Eight spray nozzles reach into a wafer dryer's bowl from a manifold outside. We need the flat seat in the bowl's wall that carries this manifold.

The bowl is 316L, 208 mm inside, with a 2 mm wall. The seat fills a window 30.2 wide and 170 long, 30° to one side of the top. A rotor 180 across turns inside.

Positions run from the window's middle, positive toward the back. The nozzles are 10 across, stand 12 out of the manifold's flat face and lie on the centreline at a pitch of 18, from −73.5 to 52.5. Each has an O-ring, 11 x 2, round its root. Six M4 screws come through the manifold 10.5 either side of the centreline, at −64.5, −10.5 and 43.5, and reach 7.2 deep.

Inside there is deionised water, then nitrogen at about 3 kPa. No drop may hang round a nozzle and fall on dry wafers. 200 a year, please.

The manifold needs a flat, stiff face and threads, and a 2 mm curved shell offers neither. The pad is therefore a piece of 30 x 12 mm flat bar, sawn and then milled at the ends to 169.8 mm. It is 316L, so it can be welded into the shell and electropolished with it. The window leaves 0.1 mm on each long side and at each end. A pad of the window's full 170 mm would have nothing free at the ends, and a bar sawn slightly long wouldn't go in.

With 12 mm of thickness the nozzles end level with the inner face, and none stands out toward the rotor.

Each nozzle passes an 11 mm hole that widens to a well of 15 mm, 9.5 mm deep and open to the bowl. The 2.5 mm gap round the nozzle lets water run out, where a narrow one would hold a drop.

On the outer face, eight seats 15 mm across and 1.5 mm deep squeeze the 2 mm O-rings by a quarter.

The six M4 holes lie midway between nozzles. They are 8.5 mm deep and stop 3.5 mm short of the bowl, so no thread can leak.

The model, in CadQuery:

```python
"""Water pad."""

import cadquery as cq

PAD_W = 30
PAD_L = 169.8  # the window is 170 long: 0.1 is free at each end
PAD_T = 12
NOZZLE_STEP, NOZZLE_MIDDLE = 18, -10.5  # the row is centred on the wafers, with one nozzle before the first and one behind the last
NOZZLE_Y = [NOZZLE_MIDDLE + NOZZLE_STEP * (k - 3.5) for k in range(8)]
WATER_SCREWS = [(x, NOZZLE_MIDDLE + k * 3 * NOZZLE_STEP) for x in (-10.5, 10.5) for k in (-1, 0, 1)]
NOZZLE_HOLE, NOZZLE_WELL = 11, (15, 9.5)  # each nozzle hangs free in a well that drains into the bowl
NOZZLE_RING = 11
RING_CORD = 2
RING_SEAT = 1.5

nozzles = [(0, y) for y in NOZZLE_Y]
well_d, well_depth = NOZZLE_WELL

wells = cq.Workplane("XY").pushPoints(nozzles).circle(well_d / 2).extrude(well_depth)

result = (
    cq.Workplane("XY")
    .box(PAD_W, PAD_L, PAD_T, centered=(True, True, False))
    .faces(">Z")
    .workplane(origin=(0, 0, PAD_T))
    .pushPoints(nozzles)
    .cboreHole(NOZZLE_HOLE, NOZZLE_RING + 2 * RING_CORD, RING_SEAT)
    .faces(">Z")
    .workplane(origin=(0, 0, PAD_T))
    .pushPoints(WATER_SCREWS)
    .hole(4, 8.5)
    .cut(wells)
)
```
